A rail-running hoist finds its first station by passing three inductive switches over a fixed metal target. Measured outward from the rail's centre, the M18 switches run at 120, 174 and 228 mm, with their faces 6 mm above the target; the first must see metal for 300 mm of travel, and the other two for 40 mm, all centred on the station. The target hangs under a 50 mm wide rail, from two M6 threads 40 mm apart along it, and must be adjustable by 5 mm each way along the rail. It lives in acid and alkaline splash. One is needed per line, 40 a year.

One flat plate can serve all three switches if its outline does the coding. A 40 mm wide tongue runs out to 240 mm from the rail's centre, 12 mm past the last switch's axis. Across it lies a strip 300 mm long and 24 mm wide, under the first switch only. The strip is 3 mm wider than the 18 mm switch on each side, and ends 33 mm short of the next switch's edge.

The root is 50 x 76 mm and sits within the rail's width. Its two slots, 18 x 6.6 mm, let the plate move 5.7 mm each way.

I laser cut it from 8 mm stainless 304, which keeps the long tongue stiff. It is deburred and left bare, so that there is no coating to chip. Inside and outside corners have 3 mm radii.

The model, in CadQuery:

```python
"""Home plate."""

import cadquery as cq

BLOCK_T = 8
CLEAR = {4: 4.5, 5: 5.5, 6: 6.6, 8: 9, 10: 11, 12: 13.5, 16: 17.5, 18: 18.5, 20: 20.5, 22: 22.5}
RAIL = 50
RAIL_X = 660
SENSE_X = (780, 834, 888)  # tracks of the slow, stop and home switches, three diameters apart so that they don't disturb each other
SLOW_LEN = 300
TARGET_W = 40
TARGET_ROOT = 76
STRIP_W = 24
TAPPED_HOLE = 20


def target(tongue_x, *strip):
    """A tongue that reaches out from under the far rail, across a strip with these corners; slots set it along the rail."""
    reach = tongue_x - RAIL_X + STRIP_W / 2
    root = cq.Workplane("XY").rect(RAIL, TARGET_ROOT).extrude(BLOCK_T)
    tongue = cq.Workplane("XY").center(reach / 2, 0).rect(reach, TARGET_W).extrude(BLOCK_T)
    cross = cq.Workplane("XY").polyline([(x - RAIL_X, y) for x, y in strip]).close().extrude(BLOCK_T)
    return (
        root.union(tongue)
        .union(cross)
        .edges("|Z")
        .fillet(3)
        .faces(">Z")
        .workplane(origin=(0, 0, 0))
        .pushPoints([(0, TAPPED_HOLE), (0, -TAPPED_HOLE)])
        .slot2D(18, CLEAR[6], 90)
        .cutThruAll()
    )


SLOW_STRIP = [(SENSE_X[0] + sx * STRIP_W / 2, sy * SLOW_LEN / 2) for sx, sy in ((1, -1), (1, 1), (-1, 1), (-1, -1))]

result = target(SENSE_X[2], *SLOW_STRIP)
```
